A robot arm of 145 kg stands on a trolley's thin sheet deck, and this piece spreads its load into two steel bars under the 1.9 mm deck, each 76.2 wide and 31.75 deep, running across with centre lines 110 mm before and behind the arm's axis. From that axis, x across and y rearward, the arm's 343 mm square foot brings four M16 screws at ±150, ±150 that reach 17 mm below it, and 8 mm pins at (−152, 60) and (90, −156); a cable clamp under the deck brings four M6 screws from below at ±66, ±15, and the cables rise through a 110 mm hole in the deck. At work it sees 850 N m of overturning in any direction and 430 N m about the upright axis, or 1600 and 1300 N m if the brakes close in a power failure; indoors, 60 a year.

The thread for the arm's screws sets the thickness. They reach 17 mm down, so 19.05 mm S235 plate gives M16 a little more than one diameter of full thread, with no nuts under the deck. At 390 mm square the plate stands 23.5 mm proud of the foot all round.

The screws into the bars have to lie at y = ±110, and at x = ±145 the arm's foot covers them. They are therefore M10 countersunk, flush with the top. At the worst angle, overturning pulls one of them with 1600 × √(1/0.44² + 1/0.58²) = 4.6 kN, which M10 holds easily.

The outline and the 110 mm cable hole are laser cut. Screw holes are drilled, countersunk and tapped in a jig. The two pin holes are bored on the mill, because they set the arm's position. The same set-up breaks the upper edge by 0.5 mm, where hands pass.

The part in build123d (millimetres):

```python
"""Arm plate. x and y are from the arm's axis, and z from the floor: the plate lies on the deck at 762. FOOT_DOWELS is in the arm's own axes, a quarter turn from the plate's."""

import math
from dataclasses import dataclass, replace
from functools import cache
from build123d import *

PITCH = {3: 0.5, 4: 0.7, 5: 0.8, 6: 1, 8: 1.25, 10: 1.5, 12: 1.75, 16: 2, 20: 2.5, 24: 3}  # ISO 261, coarse
TAP_DRILL = {3: 2.5, 4: 3.3, 5: 4.2, 6: 5, 8: 6.8, 10: 8.5, 12: 10.2, 16: 14, 24: 21}
CLEARANCE = {3: 3.4, 4: 4.5, 5: 5.5, 6: 6.6, 8: 9, 10: 11, 12: 13.5, 16: 17.5}  # ISO 273, medium
COUNTERBORE = {3: 6.5, 4: 8, 5: 10, 6: 11, 8: 15, 10: 18, 12: 20, 16: 26}
CAP_HEAD = {3: (5.5, 2.5), 4: (7, 3), 5: (8.5, 4), 6: (10, 5), 8: (13, 6), 10: (16, 8), 12: (18, 10), 16: (24, 14)}  # ISO 4762: head, key
BUTTON_HEAD = {4: (7.6, 2.2, 2.5), 5: (9.5, 2.75, 3), 6: (10.5, 3.3, 4), 10: (17.5, 5.5, 6)}  # ISO 7380: head, height, key
SUNK_HEAD = 23  # the countersink for ISO 10642 M10
WASHERS = {8: (16, 8.4, 1.6), 12: (24, 13, 2.5), 20: (37, 21, 3)}  # ISO 7089: outside, bore, thickness
CLINCH = {3: (4.2, 6.3, 1.5), 4: (5.4, 7.9, 2)}  # self-clinching nuts: hole, body, height
LEAD_IN = EDGE_BREAK = 0.5
FOOT_BOLTS = 300
DECK = 762
SKIN = 1.9
CROSS_BARS_Y = 110
PLATE, PLATE_R, PLATE_THICK = 390, 6, 19.05
AXES = {"x": Plane.YZ, "y": Plane.XZ, "z": Plane.XY}
CUT = Mode.SUBTRACT


def across(axis, h, centre=(0, 0)):
    """The plane across an axis at h. Its two coordinates are the other two, in the order x, y, z."""
    plane = AXES[axis].offset(-h if axis == "y" else h)
    return Plane(plane.from_local_coords(centre), plane.x_dir, plane.z_dir)


def facing(way, h, centre=(0, 0)):
    """A place on that plane whose z looks along way: "+x", "-y" and so on."""
    plane = across(way[1], h, centre)
    return Plane(plane.origin, plane.x_dir, Vector(*[float(way[0] + "1") * (a == way[1]) for a in "xyz"])).location


def polar(r, angle, centre=(0, 0)):
    return centre[0] + r * math.cos(math.radians(angle)), centre[1] + r * math.sin(math.radians(angle))


def circle_of(d, count, start=0, centre=(0, 0)):
    return [polar(d / 2, start + 360 * i / count, centre) for i in range(count)]


def corners(length, width, centre=(0, 0)):
    return [(centre[0] + i * length / 2, centre[1] + j * width / 2) for i, j in ((1, -1), (1, 1), (-1, 1), (-1, -1))]


def panel(u0, u1, v0, v1, r):
    """The four corner circles of a rounded rectangle."""
    return [(u1 - r, v0 + r, r), (u1 - r, v1 - r, r), (u0 + r, v1 - r, r), (u0 + r, v0 + r, r)]


def belt(circles):
    """The outline of a belt laid round circles (u, v, radius), given anticlockwise."""
    if len(circles) == 1:
        return Wire.make_circle(circles[0][2], Plane((*circles[0][:2], 0)))
    pairs = list(zip(circles, circles[1:] + circles[:1]))
    normals = [math.degrees(math.atan2(b[1] - a[1], b[0] - a[0]) - math.acos((a[2] - b[2]) / math.dist(a[:2], b[:2]))) for a, b in pairs]
    edges = []
    for i, (a, b) in enumerate(pairs):
        start, sweep = normals[i - 1], (normals[i] - normals[i - 1]) % 360
        edges.append(Edge.make_three_point_arc(*[polar(a[2], start + sweep * f, a) for f in (0, 0.5, 1)]))
        edges.append(Edge.make_line(polar(a[2], normals[i], a), polar(b[2], normals[i], b)))
    return Wire(edges)


def prism(axis, wire, a, b):
    return Solid.extrude(across(axis, a) * Face(wire), across(axis, b).origin - across(axis, a).origin)


def rod(axis, centre, d, a, b):
    return prism(axis, belt([(*centre, d / 2)]), a, b)


def spun(profile, edge=0, axis="z", centre=(0, 0)):
    """A body of revolution from corners (diameter, height); edge chamfers its square outside corners."""
    spots, path = [Vector(d / 2, h) for d, h in profile], []
    turn = sum(a.cross(b).Z for a, b in zip(spots, spots[1:] + spots[:1]))
    for i, p in enumerate(spots):
        back, on = spots[i - 1] - p, spots[(i + 1) % len(spots)] - p
        square = edge and p.X > 0 and abs(back.dot(on)) < 1e-6 and on.cross(back).Z * turn > 0 and min(back.length, on.length) > 2.2 * edge
        path += [p + back.normalized() * edge, p + on.normalized() * edge] if square else [p]
    return Solid.revolve(Face(Wire.make_polygon([(p.X, 0, p.Y) for p in path])), 360, Axis.Z).moved(facing("+" + axis, 0, centre))


def sleeve(outer, inner, a, b, edge=0):
    return spun([(inner, a), (outer, a), (outer, b), (inner, b)], edge)


def drill(places, d, depth, point=False):
    """Drills down from each place; a blind hole ends in the drill's point."""
    tool = spun([(0, 0), (d, 0), (d, -depth), (0, -depth - point * 0.3 * d)])
    add([tool.moved(p) for p in places], mode=CUT)


def tap(places, d, depth, through=False):
    """Threads are drawn at their major diameter; a blind one has its tap drill's hole under it."""
    core, deep = TAP_DRILL[d], depth + 2.5 * PITCH[d]
    tool = sleeve(d, 0, -depth, 0) if through else spun([(0, 0), (d, 0), (d, -depth), (core, -depth), (core, -deep), (0, -deep - 0.3 * core)])
    add([tool.moved(p) for p in places], mode=CUT)


def spots(way, h, points):
    return tuple(facing(way, h, p) for p in points)


@dataclass(frozen=True)
class Bolts:
    """A screwed joint. Each place lies on the tapped face and looks toward the head; grip is the length that is clamped."""
    places: tuple
    d: int
    grip: float
    length: int
    kind: str = "ISO4762"
    washer: bool = False

    @property
    def under_head(self):
        return self.grip + (WASHERS[self.d][2] if self.washer else 0)

    @property
    def depth(self):
        return math.ceil(self.length - self.under_head + 2 * PITCH[self.d])

    def at(self, where):
        return replace(self, places=tuple(where * p for p in self.places))

    def clear(self, sink=0):
        """Clearance holes through the grip, and counterbores that rise by sink over it."""
        hole, wide = CLEARANCE[self.d], WASHERS[self.d][0] + 1 if self.washer else COUNTERBORE[self.d]
        top = [(wide, self.grip), (wide, self.grip + sink), (0, self.grip + sink)] if sink else [(0, self.grip)]
        add([spun([(0, 0), (hole, 0), (hole, self.grip), *top]).moved(p) for p in self.places], mode=CUT)

    def tap(self, through=0):
        tap(self.places, self.d, through or self.depth, bool(through))

    def clinch(self, sheet):
        """Holes for self-clinching nuts, in a sheet too thin for a thread."""
        drill(self.places, CLINCH[self.d][0], sheet)

    def threads(self, depth=0):
        return [thread(p, self.d, depth or self.depth) for p in self.places]

    def screws(self, *frames):
        return [frame * p * Pos(0, 0, self.under_head) * make_screw(self.kind, self.d, self.length) for frame in frames for p in self.places]

    def washers(self, frame):
        return [frame * p * Pos(0, 0, self.grip) * make_ring(*WASHERS[self.d]) for p in self.places]


def thread(place, d, depth, male=False, pitch=0):
    return {"male": male, "d": d, "pitch": pitch or PITCH[d], "from": xyz(place), "to": xyz(place, 0, 0, -depth)}


def xyz(place, x=0, y=0, z=0):
    return [round(v, 3) + 0.0 for v in (place * Pos(x, y, z)).position]


def hexagon(flats):
    return Wire.make_polygon(circle_of(flats / math.cos(math.pi / 6), 6))


@cache
def make_screw(kind, d, length):
    tip = [(0, -length), (d - 0.8, -length), (d, 0.4 - length), (d, 0)]
    with BuildPart() as screw:
        if kind == "ISO4762":
            (head, key), high = CAP_HEAD[d], d
            add(spun([*tip, (head, 0), (head, 0.9 * d), (head - 0.2 * d, d), (0, d)]))
        elif kind == "ISO10642":
            high, key = 0, 0.6 * d
            add(spun([*tip[:-1], (d, -0.62 * d), (2.24 * d, 0), (0, 0)]))
        else:
            head, high, key = BUTTON_HEAD[d]
            add(spun([*tip, (head, 0), (head, 0.15 * high), (0.9 * head, 0.4 * high), (0.4 * head + 0.8, high), (0, high)]))
        add(prism("z", hexagon(key), 0.45 * high or -0.44 * d, high), mode=CUT)
    return screw.part


@cache
def make_ring(outer, inner, high):
    """A washer, a circlip or a shaft seal."""
    with BuildPart() as ring:
        add(sleeve(outer, inner, 0, high))
    return ring.part


FOOT_SCREWS = Bolts(spots("+z", 0, corners(FOOT_BOLTS, FOOT_BOLTS)), 16, 23, 40)
FOOT_DOWELS = [(-60, -152), (156, 90)]


def square(size, r):
    return belt(panel(-size / 2, size / 2, -size / 2, size / 2, r))


DECK_UNDER = DECK - SKIN
PLATE_SCREWS = Bolts(spots("+z", DECK_UNDER, corners(290, 2 * CROSS_BARS_Y)), 10, SKIN + PLATE_THICK - 0.3, 40, "ISO10642")
DECK_HOLE, GRIP_THICK = 110, 15
GRIP_SCREWS = Bolts(spots("-z", DECK, corners(132, 30)), 6, SKIN + GRIP_THICK, 30)


@cache
def make_arm_plate():
    top = DECK + PLATE_THICK
    with BuildPart() as plate:
        add(prism("z", square(PLATE, PLATE_R), DECK, top))
        chamfer(plate.faces().sort_by(Axis.Z)[-1].edges(), EDGE_BREAK)
        add(rod("z", (0, 0), DECK_HOLE, DECK, top), mode=CUT)
        add([spun([(0, 0), (CLEARANCE[10], 0), (CLEARANCE[10], SKIN + PLATE_THICK - (SUNK_HEAD - CLEARANCE[10]) / 2), (SUNK_HEAD, SKIN + PLATE_THICK), (0, SKIN + PLATE_THICK)]).moved(p) for p in PLATE_SCREWS.places], mode=CUT)
        FOOT_SCREWS.at(Pos(0, 0, top)).tap(PLATE_THICK)
        GRIP_SCREWS.tap(PLATE_THICK)
        drill([Rot(0, 0, -90) * p for p in spots("+z", top, FOOT_DOWELS)], 8, PLATE_THICK)
    return plate.part


result = make_arm_plate()
```
